Each lift arm of a dredging head is a box between two upright 8 mm plates. This piece closes the box underneath.

Datum: the arm's pivot, x forward and z up, in mm.

- The plates are 28 apart.
- Their lower edges run from (−2, −28) through (87, −67) to (159, −118), with the corner rounded to a radius of 200. Fillet welds must fit inside those edges.
- A pivot boss of 40 diameter sits at the datum.
- A round hood of radius 138, centred on (289, −175), begins beyond the front end. The boss and the hood are welded to the plates and need access.
- With the head jammed, the arm bends with about 500 N m and is pressed lengthwise with 14 kN. It is about 54 deep there.
- It works in silty water; 80 a year.

The side plates do most of the work. At mid-length, two 8 × 54 plates with a 4 mm strip above and below have a section modulus of about 11,600 mm³ and an area of 1,090 mm². The jam then gives 43 MPa of bending and 13 of compression, so plain S235, 4 thick, is ample for the strip. Its real task is to close the box, so that the arm resists twist when one corner of the head catches.

It is a laser-cut strip, 28 wide and about 167 long, rolled to a radius of 200 at its one gentle bend of 8°, to follow the plates. Its underside lies 4.5 to 10 mm inside their edges, which makes a ledge for the welds. It stops about 8 short of the boss and 7 short of the hood, so their own welds can be reached.

The front half, where the ledge is shallowest, sets the strip's height between the plates: a fillet of 3 mm throat needs 4.2 mm there. Set 3 mm lower, the strip would leave only about 2, and the weld would run over the plates' edges.

The model, in FreeCAD:

```python
"""Arm bottom.

The origin is the hood's centre, at (289, -175) from the arm's pivot; x is forward, y up and z across the arm.
"""

import FreeCAD as App
import Part
from FreeCAD import Vector

SKIN = 4
PLATE = 8
CHEEK_OUT = 247
CHEEK_IN = 193
ARM_W = CHEEK_OUT - CHEEK_IN - PLATE - 2
ARM_BOTTOM = [(470, 302), (540, 266), (612, 215)]
AUGER = (742, 158)


def less(points, origin):
    return [(x - origin[0], y - origin[1]) for x, y in points]


def bent_section(points, t, r):
    """The section of a bent sheet along a line of points in the middle of its thickness; r is the inside radius."""
    points = [Vector(x, y, 0) for x, y in points]
    normals = [Vector(0, 0, 1).cross((b - a).normalize()) for a, b in zip(points, points[1:])]
    starts, ends, faces = [], [], []
    for side in (1, -1):
        start = points[0] + normals[0] * (side * t / 2)
        end = points[-1] + normals[-1] * (side * t / 2)
        starts.append(start)
        ends.append(end)
        edges = []
        for p, m, n in zip(points[1:-1], normals, normals[1:]):
            turn = 1 if m.cross(n).z > 0 else -1  # 1 for a left turn
            centre = p + (m + n) * (turn * (r + t / 2) / (1 + m.dot(n)))
            radius = r + t / 2 - turn * side * t / 2
            arc = [centre - d * (turn * radius) for d in (m, (m + n).normalize(), n)]
            edges.append(Part.LineSegment(start, arc[0]).toShape())
            edges.append(Part.Arc(*arc).toShape())
            start = arc[2]
        edges.append(Part.LineSegment(start, end).toShape())
        faces.append(edges)
    end_cap = Part.LineSegment(ends[0], ends[1]).toShape()
    start_cap = Part.LineSegment(starts[1], starts[0]).toShape()
    return Part.Face(Part.Wire(faces[0] + [end_cap] + faces[1][::-1] + [start_cap]))


def arm_web(points, inward):
    line = [(x, z + inward) for x, z in less(points, AUGER)]
    return bent_section(line, SKIN, 200).extrude(Vector(0, 0, ARM_W - 2 * PLATE))


def make_arm_bottom():
    return arm_web(ARM_BOTTOM, 8)  # leaves a ledge of at least 4.5 for the welds


result = make_arm_bottom()
Part.show(result)
```
